Four links of a hand-worked teaching arm end in a pivot, and one drum should serve them all. We need 800 a year.

Datum is the pivot axis, at the middle of the drum's length. An 8 mm steel or brass rod meets the axis square on, and its end stops 5.2 mm from it. The rod must become one with the drum, with no play.

The drum turns on a 7.95 mm pin through two plastic bushes, one pressed in from each end. Each has a spigot 10.08 mm in diameter and 5 mm long, and a flange 21.5 mm in diameter and 1.5 mm thick that lies on the drum's end face. The tightest pair of painted cheeks stands 17.9 mm apart; leave about 0.3 mm of end play.

Worst loads are 620 N along the rod, or 5.5 N m bending it sideways when a student pushes the arm. Motion is slow and by hand, indoors.

The joint to the rod decides this piece. I braze it, so the drum is S355, a steel free of lead that silver solder wets well. It is turned from bar and cross-drilled.

The diameter is 20.5 mm. With the rod's end 5.2 mm from the axis, that leaves 4 to 5 mm of rod inside the curved wall. Under 5.5 N m the braze sees at most 5,500/(π × 4² × 4) = 27 MPa in shear, which is modest for silver solder. The cross hole is 8.1 mm, a gap of 0.05 mm all round for the solder to fill. It runs from one side into the bore.

The length follows from the cheeks: 17.9 less two 1.5 mm flanges and 0.3 mm of play gives 14.6 mm.

The 10 mm bore is reamed to H7 after brazing, so heat and solder cannot spoil the bushes' press fit. Edges at the ends are broken by 0.3 mm, which also leads the bushes in.

The model, in build123d:

```python
"""End hub."""

from build123d import *

EDGE = 0.3  # broken edges and lead-ins
COAT = 0.1  # room for the powder coat on two faces
SHEET_ROOM = 0.4  # room along a pivot for the coat and oversize of a pair of cheeks or links
BRAZE_GAP = 0.05
SHEET = 2
NARROW = 18  # inside the brackets
WIDE = NARROW + 2 * SHEET + SHEET_ROOM  # inside the cheeks of the arm's wider pivots; this drum does not use it
HUB_D = 20.5
HUB_BORE = 10
FLANGE_T = 1.5
END_PLAY = 0.3
HUB_L, WIDE_HUB_L = (inside - 2 * FLANGE_T - END_PLAY for inside in (NARROW - COAT, WIDE))
ROD_D = 8
SOCKET_D = ROD_D + 2 * BRAZE_GAP
length = HUB_L
sockets = 1

with BuildPart() as drum:
    Cylinder(HUB_D / 2, length)
    Hole(HUB_BORE / 2)
    chamfer(drum.edges().filter_by(GeomType.CIRCLE), EDGE)
    with Locations(Plane.YZ.offset(HUB_D / 2)):
        Hole(SOCKET_D / 2, sockets * HUB_D / 2)

result = drum.part
```
